- Sixty a year are needed of this suction duct, which runs along the middle of a laser cutting table and draws fumes from both sides.
- Datum: top of the table's steel floor, on its centreline.
- End walls: 2,313.9 mm apart inside. One has a 204 mm port, centred 172 mm up.
- Nuts round that port stand inside the duct; the highest reaches 281.7 mm.
- Cross members pass over it at 297 mm.
- Slag trays start 175 mm either side of the centreline; their long sides are 60 mm high.
- Hot slag and sparks fall from above. Air must enter along the whole length, but slag should not.

The table's floor can serve as the duct's underside, so the duct needs only three sides. I fold one S235 sheet, 3 mm thick, into an upside-down channel 340 mm wide, 292 mm high and 2,312.9 mm long. It clears the trays by 5 mm a side and the cross members by 5 mm, and its inner roof at 289 mm clears the nuts.

Inside it measures about 334 x 289 mm, three times the port's area, so the air moves at no more than a third of its speed in the port, and loses little pressure on its way there.

Eight slots of 150 x 50 mm in each side, 280 mm apart, spread the suction. They are cut before folding. Centred 170 mm up, they lie well above the trays' sides and under a closed roof, so falling slag passes them. How evenly they draw is to be tested. The flat roof collects slag and needs sweeping.

CAD program (build123d, mm):

```python
"""Flue."""

from build123d import *

def row(count, pitch):
    """Evenly spaced places about 0."""
    return [(k - (count - 1) / 2) * pitch for k in range(count)]


SIDES = (-1, 1)
TABLE_L = 2320
SHEET = 3.04
SHEET_R = 4
INNER_L = TABLE_L - 2 * SHEET
FLUE_W, FLUE_H, FLUE_SLOT, FLUE_SLOT_Z, FLUE_SLOTS = 340, 292, (150, 50), 170, row(8, 280)  # suction duct
FLUE_L, FLUE_SECTION = INNER_L - 1, [(s * (FLUE_W - SHEET) / 2, z) for s in SIDES for z in (0, FLUE_H - SHEET / 2)[::-s]]


def bent(points, t, r):
    """The section of a sheet bent along its middle line."""
    with BuildSketch() as section:
        with BuildLine():
            FilletPolyline(*points, radius=r + t / 2)
        trace(line_width=t)
    return section.sketch.clean().face()


with BuildPart() as flue:
    extrude(Plane.YZ * bent(FLUE_SECTION, SHEET, SHEET_R), FLUE_L / 2, both=True)
    with BuildSketch(Plane.XZ):
        with Locations(*[(x, FLUE_SLOT_Z) for x in FLUE_SLOTS]):
            SlotOverall(*FLUE_SLOT)
    extrude(amount=FLUE_W, both=True, mode=Mode.SUBTRACT)

result = flue.part
```
